The roof of a vehicle-mounted data unit has a flat recess, 57 mm wide, 32 mm deep front to back and 0.6 mm below the surface, with 1.5 mm corners, and the product's name goes in its front part. Measured back from the recess's front edge, an identification sticker already takes the strip from 19.9 to 31.3 mm. A serial label, 22 x 5 x 0.2 mm, will be stuck on top of the nameplate, 6.5 mm left of the middle and 3.5 mm back, and nothing may stand above the roof, where sleeves and bags rub. Cabs reach 60 °C; we fit 3,000 a year.

Two layers have to lie in a 0.6 mm recess. The nameplate is printed polyester with an adhesive back, 0.2 mm thick. With the serial label on it the stack is 0.4 mm, so the top is still 0.2 mm below the roof and nothing catches its edge.

At 56 mm wide it leaves 0.5 mm at each side of the recess for placing by hand. At 19 mm deep, set 0.5 mm from the front edge, it ends 0.4 mm short of the sticker behind. It is cut on a steel-rule die. The 1 mm corners follow the recess's 1.5 mm corners at the same 0.5 mm gap, and a round corner lifts less easily than a sharp one.

The part in CadQuery (millimetres):

```python
"""Nameplate, centred on the origin, with its adhesive face at z = 0. In place, its middle is 10 mm back from the recess's front edge."""

import cadquery as cq

LABEL_T, CUT_R = 0.2, 1  # CUT_R: the corners of all that is die-cut
NAMEPLATE = (56, 19, 0, -27)  # width, depth, then x and y of its middle on the unit, where the recess's front edge is at y = -37


def die_cut(length, width, thickness):
    return (
        cq.Workplane("XY")
        .box(length, width, thickness, centered=(True, True, False))
        .edges("|Z")
        .fillet(CUT_R)
    )


result = die_cut(*NAMEPLATE[:2], LABEL_T)
```
